A balancer cylinder hangs between two ears at each of its ends, on a 40 mm pin through a spherical roller bearing. Measured from the eye's middle plane, the bearing's inner ring ends at 14 mm and the far ear's spot face lies at 26 mm. That face is the floor of a recess 49.5 mm across and 3 mm deep.

This part fills the gap, so that the inner ring can't wander along the pin; 0.2 mm of play is wanted. It is put in first. Then the eye, 36 mm wide, is lowered past it, held 5 mm toward the near ear, and the pin follows. Only side forces act, at most 2 kN. The inner ring's face is 52 mm across. Each robot has two: 600 a year.

The gap less the play gives the length: 26 − 14 − 0.2 = 11.8 mm. While the eye is lowered, its far face stands 13 mm from the middle plane and the spacer ends at 14.2 mm, so the eye passes.

The outside is 48 mm. That fits the recess, which centres the loose ring near the pin's line until the pin arrives, and it stays within the inner ring's face, clear of the rollers. The recess alone doesn't hold the ring: the pin's line is level, and the ring's weight acts 5.9 mm from the floor, beyond the recess's 3 mm, so it would tip out. Stick it to the floor with stiff grease before the eye is lowered; it weighs only 50 g. The bore is 40.2 mm, so the pin slides through and carries no load into the spacer.

A wall of 3.9 mm is left. With its edges broken, about 400 mm² bears the side force, or 5 MPa at 2 kN. Plain C45 turned from bar is enough, with no grinding.

CAD program (FreeCAD, mm):

```python
"""Eye spacer."""

import FreeCAD as App
import Part
from FreeCAD import Vector

EDGE = 0.5  # lead-in on turned edges

B2208 = (40, 80, 28)
PIN_D = 40
FORK_HALF = 26  # from the middle of an eye to the near ear as cast, and to the far ear's spot face
EYE_PLAY = 0.2  # of the inner ring between the pin's shoulder and the spacer

start = B2208[2] / 2 + EYE_PLAY
length = FORK_HALF - start

outside = Part.makeCylinder(48 / 2, length, Vector(0, 0, start))
inside = Part.makeCylinder((PIN_D + 0.2) / 2, length, Vector(0, 0, start))
piece = outside.cut(inside)

rims = [e for e in piece.Edges if isinstance(e.Curve, Part.Circle)]
result = piece.makeChamfer(EDGE, rims)
Part.show(result)
```
